The hand tiller of a pedestrian-operated truck turns in a column that stands well ahead of the nearest strong wall. This part carries the column.

Zero: the wall's front face, the centre plane and the level of the column's foot.

- Wall: 10 mm steel, with 11 mm holes at x = ±45, 58 mm below zero level, for M10 x 20 screws from behind. Below -80 mm a cooler covers it.
- Tiller axis: 275 mm ahead. The column's foot is 96 mm across, with four M8 threads on a 76 mm circle at 45°. A 25 mm spindle passes down; its circlip, 33 mm across, turns just under the foot.
- An angle sensor hangs underneath, M4 screws 36 mm ahead of and behind the axis.
- A cover carrier lies on top, M6 screws at x = ±60, 310 and 180 mm ahead. It weighs 5.3 kg, with its centre of gravity 290 mm ahead.
- Load: 300 N at the grips, 468 mm above; tiller and column weigh 12 kg.
- 400 trucks a year.

A shelf and a flange at right angles are all that is needed, so it is one strip of S355, 12 mm thick and 140 mm wide, laser-cut and bent once at 26 mm inner radius. A bend leaves no weld in the loaded corner.

The 300 N act 526 mm above the wall screws and give 158 N m there; the tiller's weight adds 32 N m and the carrier's 15 N m. Between the screw holes and beside them 120 x 12 mm of flange is left, so that is about 71 MPa. The grips give some 4 mm, which a hand accepts.

The flange reaches 75 mm down, 5 mm short of the cooler. Its M10 holes are tapped, so the screws from behind need no nuts in front.

A 40 mm hole clears the spindle and its circlip, and 9 mm holes take the column's screws from below. Sensor and carrier get M4 and M6 threads in the plate.

The part in OpenSCAD (millimetres):

```openscad
// Tiller bridge. The brief's zero lies at y = 555, z = 820; ahead is -y, and z runs up.

$fn = 96;
eps = 0.1;

SIDES = [1, -1];
CLEAR_M8 = 9;  // ISO 273 clearance hole
CARRIER_SCREWS = [for (s = SIDES, y = [245, 375]) [s * 60, y]];
BULK_Y = 555;
TILLER_Y = 280;
BRIDGE_Z = 820;
BRIDGE_T = 12;
BRIDGE_HALF = 70;
BRIDGE_END_Z = 745;
BRIDGE_R = 26;  // inner bend radius
BRIDGE_BOLTS = [for (s = SIDES) [s * 45, 762]];
COLUMN_PCD = 76;

function circle_of(diameter, count, start = 0) =
    [for (k = [0 : count - 1]) diameter / 2 * [cos(start + 360 * k / count), sin(start + 360 * k / count)]];

function arc(centre, r, from, to, steps = $fn / 4) =
    [for (k = [0 : steps]) let (a = from + (to - from) * k / steps) centre + r * [cos(a), sin(a)]];

COLUMN_SCREWS = circle_of(COLUMN_PCD, 4, 45);
TURN_SENSOR_HOLES = [[0, -36], [0, 36]];

// The section of the bent sheet, in y and z.
module strip() {
    bend = [BULK_Y, BRIDGE_Z] - (BRIDGE_R + BRIDGE_T) * [1, 1];
    polygon(concat(
        [[TILLER_Y - 55, BRIDGE_Z]],
        arc(bend, BRIDGE_R + BRIDGE_T, 90, 0),
        [[BULK_Y, BRIDGE_END_Z], [BULK_Y - BRIDGE_T, BRIDGE_END_Z]],
        arc(bend, BRIDGE_R, 0, 90),
        [[TILLER_Y - 55, BRIDGE_Z - BRIDGE_T]]
    ));
}

// Holes down through the sheet, from its top face.
module drill(d, points = [[0, 0]]) {
    for (p = points)
        translate([p[0], p[1], -BRIDGE_T - eps])
            cylinder(d = d, h = BRIDGE_T + 2 * eps);
}

difference() {
    rotate([90, 0, 90])
        translate([0, 0, -BRIDGE_HALF])
            linear_extrude(2 * BRIDGE_HALF)
                strip();

    translate([0, BULK_Y - BRIDGE_T, 0])
        rotate([90, 0, 0])
            drill(10, BRIDGE_BOLTS);

    translate([0, TILLER_Y, BRIDGE_Z]) {
        drill(40);
        drill(CLEAR_M8, COLUMN_SCREWS);
        drill(4, TURN_SENSOR_HOLES);
    }

    translate([0, 0, BRIDGE_Z])
        drill(6, CARRIER_SCREWS);
}
```
